The pilot switches a pocket quadcopter on by pressing its deck over a small tactile switch. Design the piece that the finger presses. Heights are from the top of the switch's plunger, on the plunger's axis.

- The switch needs 3 N, moves 0.25 mm and pushes back by itself.
- The shell over it is 1.0 mm thick, underside at 2.2, outside at 3.2, slightly domed.
- Its opening is a 3.4 mm radius round the axis, ending straight 2.9 mm toward the tail.
- Under the shell there is a pocket 7.8 mm wide, reaching 3.9 mm forward and 4.1 mm back.
- The circuit board lies at −1.9.
- The key must not fall out, turn or rattle down onto the switch unpressed, and must carry a power symbol.
- 300,000 a year.

A tongue cut in the shell would save a piece, but at 1.0 mm thick and so short it would be overstrained. This key is loose and trapped instead.

Its cap fills the opening with a 0.5 mm gap round the curve and lies level with the shell. Below, a 1.0 mm flange reaches under the shell, by 0.25 mm at the narrowest and 0.95 mm at the tail. The flange follows the pocket's shape, round in front and square toward the tail, so the key cannot turn. It stops 0.25 mm short of the shell, which takes up tolerances and keeps the switch from being held down. Unpressed, the key can still lift by this gap and drop back onto the plunger, so as drawn it misses the need not to rattle down onto the switch. It has only about 0.08 g, a weight of 0.0008 N, and cannot work a switch that needs 3 N, but the rattle must still be stopped. Two pads of soft foam, 3.5 mm high, must be added on the circuit board, one at each side of the switch, under the flange. Squeezed to about 3.1 mm, they hold the key up against the shell; its cap then stands 0.25 mm proud, and the finger takes up that 0.25 mm before the switch moves.

A 1.6 mm pip stands on the plunger and puts the finger's force on its axis. The switch returns the key, so no spring is needed.

The symbol stands 0.12 mm proud. The piece is ABS, moulded with the parting along the lower edge of the flange, whose sides narrow upward from there.

The part in build123d (millimetres):

```python
"""Power key, drawn where it sits in the quadcopter: the top of the plunger is at (11.1, 0, 22.0), and the tail lies toward +x."""

import math
from functools import cache
from build123d import *

WALL = 1.0
DRAFT = 0.6
UP = (Align.CENTER, Align.CENTER, Align.MIN)
SEAM_Z = 20.1
CROWN_Z = 24.7
CROWN_R = 120
KEY_X, HUMP_R, HUMP_END, HUMP_H = 11.1, 4.9, 16.2, 1.0
KEY_R, KEY_SLOT, KEY_END, KEY_MOUTH = 2.9, 0.5, 14.0, 50
KEY_SEAM = 0.12  # a tongue of 1.0 wall would overstrain, so a hairline at its end frees the key
MARK_R, MARK_W, MARK_H = 2.4, 0.3, 0.12
PIP_D = 1.6
KEY_GAP = 0.25
SWITCH_H, PLUNGER_H = 1.4, 0.5


def polar(r, angle):
    return r * math.cos(math.radians(angle)), r * math.sin(math.radians(angle))


def level(z):
    return Plane.XY.offset(z)


def both_sides(half):
    return half + [(x, -y, *r) for x, y, *r in reversed(half)]


def rounded(corners):
    """A face through corners (x, y) or (x, y, radius)."""
    if sum(a[0] * b[1] - a[1] * b[0] for a, b in zip(corners, corners[1:] + corners[:1])) < 0:
        corners = corners[::-1]
    points, runs = [Vector(*c[:2]) for c in corners], []
    for k, corner in enumerate(corners):
        p, r = points[k], (*corner, 0)[2]
        a, b = (points[k - 1] - p).normalized(), (points[(k + 1) % len(points)] - p).normalized()
        half = math.acos(a.dot(b)) / 2
        runs.append((p + a * (r / math.tan(half)), p + (a + b).normalized() * (r / math.sin(half) - r), p + b * (r / math.tan(half))))
    with BuildSketch() as sketch:
        with BuildLine():
            for run, following in zip(runs, runs[1:] + runs[:1]):
                if (run[0] - run[2]).length > 1e-6:
                    ThreePointArc(*run)
                if (run[2] - following[0]).length > 1e-6:
                    Line(run[2], following[0])
        make_face()
    return sketch.face()


def crown(lift=0.0, x=0.0, top=CROWN_Z, radius=CROWN_R):
    """The ball of which the deck is a cap, grown by lift."""
    return Solid.make_sphere(radius + lift, Plane((x, 0, top - radius), x_dir=(0, 0, -1), z_dir=(0, 1, 0)))


def crown_z(r):
    return CROWN_Z - CROWN_R + math.sqrt(CROWN_R**2 - r**2)


def hump_plan(inset=0.0):
    r = HUMP_R - inset
    return rounded(both_sides([(KEY_X - r, r, r), (HUMP_END - inset, r, 1.9 - inset)]))


def raised(outline, z, taper, ball, edge=0.0):
    """A drafted pad that rises from z to a crown."""
    with BuildPart() as p:
        extrude(level(z) * outline, CROWN_Z + 1.5 - z, taper=taper)
        add(ball, mode=Mode.INTERSECT)
        if edge:
            fillet(p.faces().filter_by(GeomType.SPHERE)[0].edges(), edge)
    return p.part


def key_plans():
    """The power key's outline, and the horseshoe slot round it, which is open toward the tail."""
    r = KEY_R + KEY_SLOT / 2
    x, y = polar(r, KEY_MOUTH)
    with BuildLine() as middle:
        ring = ThreePointArc((KEY_X + x, -y), (KEY_X - r, 0), (KEY_X + x, y))
        left = TangentArc(ring @ 1, (KEY_END, y - 0.35), tangent=ring % 1)
        right = TangentArc(ring @ 0, (KEY_END, 0.35 - y), tangent=-(ring % 0))
    with BuildSketch() as slot:
        make_face(middle.wire().offset_2d(KEY_SLOT / 2).edges())
    with BuildSketch() as key:
        make_face([*middle.edges(), Edge.make_line(left @ 1, right @ 1)])
    return key.face(), slot.face()


def power_mark():
    with BuildPart() as p:
        with BuildSketch(level(CROWN_Z - 1)):
            with Locations((KEY_X, 0)):
                Circle(MARK_R)
                Circle(MARK_R - MARK_W, mode=Mode.SUBTRACT)
                Polygon((0, 0), (3, -3), (3, 3), align=None, mode=Mode.SUBTRACT)
            with Locations((KEY_X + MARK_R / 2 + 0.1, 0)):
                SlotOverall(MARK_R + MARK_W, MARK_W)
        extrude(amount=3)
        add(crown(HUMP_H + MARK_H), mode=Mode.INTERSECT)
        add(crown(HUMP_H - 0.3), mode=Mode.SUBTRACT)
    return p.part


PIP_Z = SEAM_Z + SWITCH_H + PLUNGER_H
FLANGE_LIFT = HUMP_H - WALL - KEY_GAP


@cache
def make_power_key():
    """It stands on the switch, whose dome returns it; its flange is trapped and keyed in the pocket under the shell."""
    key, slot = key_plans()
    with BuildPart() as p:
        with BuildSketch(level(PIP_Z)):
            add(key)
            add(slot, mode=Mode.SUBTRACT)
            with Locations((KEY_END, 0)):
                Rectangle(2 * KEY_SEAM, 2 * KEY_R, mode=Mode.SUBTRACT)
        extrude(amount=5)
        add(crown(HUMP_H), mode=Mode.INTERSECT)
        add(raised(hump_plan(WALL + 0.25), PIP_Z, DRAFT, crown(FLANGE_LIFT)))
        add(crown(FLANGE_LIFT - WALL), mode=Mode.SUBTRACT)
        add(raised(Pos(KEY_X, 0) * Face(Wire.make_circle(KEY_R - WALL - 0.1)), PIP_Z, 1, crown(HUMP_H - WALL)), mode=Mode.SUBTRACT)
        with Locations((KEY_X, 0, PIP_Z)):
            Cone(PIP_D / 2 - 0.1, PIP_D / 2, crown_z(KEY_X) + 0.4 - PIP_Z, align=UP)
        add(power_mark())
    return p.part


result = make_power_key()
```
